In a petrol lighter, this part guides a 2.4 x 5 mm flint and its spring up to the spark wheel and keeps petrol away from them. Measured from the underside of the tank's 3 mm top plate, the wheel's lowest point is 5.7 mm up, and the sealing face for the flint screw's washer is 50.9 mm down. The screw is M3 x 0.5 and reaches 5.5 mm into the part. The plate has a 3.4 mm hole for it; 4.36 mm away, centre to centre, is a 4.3 mm hole for another tube, 4.8 mm thick below the plate. The wheel drags the flint sideways with up to 6 N. We need 20,000 a year.

The part is a long straight guide, so I cut it from drawn C360 brass tube, 3.8 mm outside and 2.6 mm inside. That bore gives the flint 0.1 mm all round and is also about the core size for M3, so the foot is tapped 7 mm deep without another drill. A wall of 0.4 mm is left outside the thread.

The upper 5.3 mm is turned down to a 3.3 mm neck. It is soldered in the plate, and the shoulder under the plate sets the height. At full thickness, the hole would leave only 0.26 mm of plate beside its neighbour; the neck leaves 0.5 mm. It ends 0.4 mm below the wheel, so the flint is supported almost up to the teeth. The foot is faced square for the washer. Overall length is 56.2 mm.

The part in CadQuery (millimetres):

```python
"""Flint tube, foot down: the washer's face is z = 0, and the plate's underside is at z = 50.9.

Names ending in _Z or _TOP are heights above the lighter's base.
"""

import cadquery as cq

CAP_FLOOR = 1.2
DECK_Z = 60.5
DECK_T = 3
AXLE_Z = 67.2
TANK_TOP = DECK_Z - DECK_T
WHEEL_D = 8
BORE = 2.6
TUBE_D, NECK_D, TUBE_GAP, TAP_L = 3.8, 3.3, 0.4, 7
SCREW_D = 3
SCREW_HEAD_H = 4.5
SCREW_GAP = 0.4
SEAL_T = 0.5
SCREW_Z = CAP_FLOOR + SCREW_GAP + SCREW_HEAD_H
TUBE_Z, TUBE_TOP = SCREW_Z + SEAL_T, AXLE_Z - WHEEL_D / 2 - TUBE_GAP

length = TUBE_TOP - TUBE_Z
neck_l = TUBE_TOP - TANK_TOP

result = (
    cq.Workplane("XY")
    .circle(TUBE_D / 2)
    .extrude(length - neck_l)
    .faces(">Z")
    .workplane()
    .circle(NECK_D / 2)
    .extrude(neck_l)
    .faces(">Z")
    .workplane()
    .hole(BORE)
    .faces("<Z")
    .workplane()
    .hole(SCREW_D, TAP_L)
)
```
